At the lower right front corner of a driverless truck, a recess in the 4 mm ABS cover leaves the steel deck bare. This piece closes the corner and ties the cover's foot to the deck; 300 a year. Measure outward from the centre line and forward from the deck's rear edge. M5 threads in the deck lie at 364 out, 345 ahead and at 332 out, 378 ahead. The skirt's inner face is 388.7 out. Its front face meets that line 495 ahead, sloping 11.7°, with a 79 mm corner radius. The recess wall's inner face is 308 out at 340 ahead and closes toward the centre line by 4° going forward; its foot hangs 3.6 mm above the deck. The side cover ends 317 ahead.

The piece has to pass under the cover's wall and grip it from inside, so it is one steel sheet with one fold, laser cut and bent. At 1.9 mm it slips through the 3.6 mm gap.

The flat part follows the skirt's inner line with 0.5 mm play and stops 5 mm short of the side cover. Two 5.5 mm holes take the deck screws, which stay within reach in the open recess.

The upright flange follows the recess wall's 4° in plan and leaves 0.1 mm for adhesive. It is 95 mm long and 40 high, of which 36 mm lie flat against the wall, so about 3,400 mm² of bond hold the cover down. It begins 35 mm ahead of the recess's inner corner, clear of the rounding there.

The part in OpenSCAD (millimetres):

```openscad
// Right cap.

$fn = 96;

GA14 = 1.9;
PL6 = 6.35;
CLEAR_5 = 5.5;  // clearance hole
HALF_W = 395;
SKIRT_FRONT = -549;
SKIRT_R = 1550;
SKIRT_SWEEP = 11.7;
SKIRT_CORNER_R = 85;
CAP_SCREWS = [[364, -345], [332, -378]];
CAP_REAR = -322;
CAP_FLANGE = [35, 95, 40];  // start, length, height
COVER_WALL = 4;
NOOK_X = 312;
NOOK_DRAFT = 4;
NOOK_INNER = -340;
BEND_R = 2;  // inside radius
eps = 0.01;

function arc(centre, r, from, to, steps = 48) =
    [for (i = [0 : steps])
        let (a = from + (to - from) * i / steps)
        centre + r * [cos(a), sin(a)]];

// The +x half of the skirt's plan, that far inside its outer face.
function skirt_line(inset) =
    let (
        r = SKIRT_R - inset,
        corner_r = SKIRT_CORNER_R - inset,
        x = HALF_W - inset,
        apex = SKIRT_FRONT + SKIRT_R - r / cos(SKIRT_SWEEP),
        corner = apex + x * tan(SKIRT_SWEEP),
        corner_y = corner + corner_r / tan((90 + SKIRT_SWEEP) / 2)
    )
    concat(
        [[0, 0], [x, 0]],
        arc([x - corner_r, corner_y], corner_r, 0, SKIRT_SWEEP - 90),
        arc([0, SKIRT_FRONT + SKIRT_R], r, SKIRT_SWEEP - 90, -90)
    );

// Section of the bent flange, its foot running into the plate.
module folded(high) {
    centre = [BEND_R, GA14 + BEND_R];
    polygon(concat(
        [[-GA14, high]],
        arc(centre, GA14 + BEND_R, 180, 270),
        [[BEND_R + eps, 0], [BEND_R + eps, GA14]],
        arc(centre, BEND_R, 270, 180),
        [[0, high]]
    ));
}

// Places children on the cover's inner face: x out of the wall, y along it.
module on_inner() {
    translate([NOOK_X, NOOK_INNER, 0])
        rotate([0, 0, -NOOK_DRAFT])
            translate([-COVER_WALL - 0.1, 0, 0])
                children();
}

module plate() {
    linear_extrude(GA14)
        difference() {
            intersection() {
                polygon(skirt_line(PL6 + 0.5));
                translate([0, CAP_REAR - 400]) square([450, 400]);
                on_inner() translate([BEND_R, -300]) square([200, 600]);
            }
            for (p = CAP_SCREWS)
                translate(p) circle(d = CLEAR_5);
        }
}

// Closes the +x corner of the deck; its flange is bonded inside the cover and holds that down.
module left_cap() {
    plate();
    on_inner()
        translate([0, -CAP_FLANGE[0], 0])
            rotate([90, 0, 0])
                linear_extrude(CAP_FLANGE[1])
                    folded(CAP_FLANGE[2]);
}

mirror([1, 0, 0]) left_cap();
```
